Air channel from the dust bin to the fan of a cleaning robot. Datum: the fan's axis at its top face; x left, y aft, z up.
- Fan: inlet 26 mm across, facing up, with a foam ring 3 mm thick and 35 mm outside on it.
- Bin: outlet 32 mm wide and 11 mm high, centred at x 0, z 9.5. Its face stands at y 100.8 and carries 4 mm foam, 5 mm wide round the outlet, to be squeezed by about a third. The bin slides in from behind.
- A flat lid, 1.8 mm thick, will be welded on from above.
- Posts for 2.9 mm screws: (−23.5, 27) and (23.5, 86), tops at z 2.
- Room for the passage: x −20 to 19, z 0 to 18. Round the posts it's free up to z 15. A rib of the robot's chassis, 8 mm wide, carries the channel's mouth from below at (12, 90.5), top at z 2.
- Suction inside; fine dust that has passed the filter.
- 60,000 a year.

The channel is long and flat, so I mould it in ABS as an open tray and leave the top to the lid. That avoids a long sliding core.

It is 36 mm wide and 13 mm high, with a half-round end over the fan. Inside, about 32.6 by 11 mm gives some 3.6 cm², the full section of the bin's outlet, so the air isn't throttled on the way.

The floor lies 2 mm above the fan and squeezes its 3 mm foam by a third. A 26 mm hole matches the fan's inlet. The far end is open and stops at y 98.2, which leaves about 2.6 mm for the bin's 4 mm foam. The foam presses on the ends of the walls and floor, so the bin can slide in and out without a connector.

Two lugs, 2 mm thick, reach out at floor level to the posts, one on each side and far apart, so the bin's push can't twist the duct. Inside corners at the floor are rounded by 0.8 mm.

The part in OpenSCAD (millimetres):

```openscad
// Duct, drawn from the robot's origin: the fan's axis stands at x 52, y -23, and its top face at z 50.

$fn = 96;

DRAFT = 0.6;
THIN_COVE = 0.8;
CLEAR = 3.3;
LUG = 2;  // thickness under a screw's head
FAN = [52, -23];
DUCT_W = 36;
DUCT_Z = [52, 65];
DUCT_SCREWS = [[28.5, 4], [75.5, 63]];
DUCT_MOUTH_Y = 75.2;
FAN_EYE_D = 26;
WALL = 1.7;
eps = 0.01;

module slot(a, b, width) {
    hull()
        for (p = [a, b])
            translate(p) circle(d = width);
}

// The outer form, narrowing as it rises.
module duct_body() {
    h = DUCT_Z[1] - DUCT_Z[0];
    r = DUCT_W / 2;
    l = DUCT_MOUTH_Y - FAN[1];
    taper = h * tan(DRAFT);

    translate([FAN[0], FAN[1], DUCT_Z[0]])
        hull() {
            cylinder(h = h, r1 = r, r2 = r - taper);
            linear_extrude(height = h, scale = [(r - taper) / r, (l - taper) / l])
                translate([-r, 0]) square([DUCT_W, l]);
        }
}

// Half the section of the room: drafted walls that meet the floor in a radius.
module room_profile() {
    r = DUCT_W / 2 - WALL;
    floor_z = DUCT_Z[0] + LUG;
    cove_z = floor_z + THIN_COVE;
    cove_x = r - (DUCT_Z[1] - cove_z) * tan(DRAFT) - THIN_COVE / cos(DRAFT);
    steps = 12;

    polygon(concat(
        [[0, floor_z], [0, DUCT_Z[1] + eps], [r + eps * tan(DRAFT), DUCT_Z[1] + eps]],
        [for (i = [0 : steps])
            let (a = -DRAFT - (90 - DRAFT) * i / steps)
            [cove_x + THIN_COVE * cos(a), cove_z + THIN_COVE * sin(a)]]
    ));
}

// The room runs from the fan out through the mouth.
module duct_room() {
    hull()
        for (y = [FAN[1], DUCT_MOUTH_Y + 3 * WALL])
            translate([FAN[0], y, 0])
                rotate_extrude() room_profile();
}

module pierce(d, centre) {
    translate([centre[0], centre[1], DUCT_Z[0] - eps])
        cylinder(h = LUG + 2 * eps, d = d);
}

difference() {
    union() {
        duct_body();
        for (p = DUCT_SCREWS)
            translate([0, 0, DUCT_Z[0]])
                linear_extrude(height = LUG)
                    slot(p, [FAN[0], p[1]], 12);
    }
    duct_room();
    pierce(FAN_EYE_D, FAN);
    for (p = DUCT_SCREWS)
        pierce(CLEAR, p);
}
```
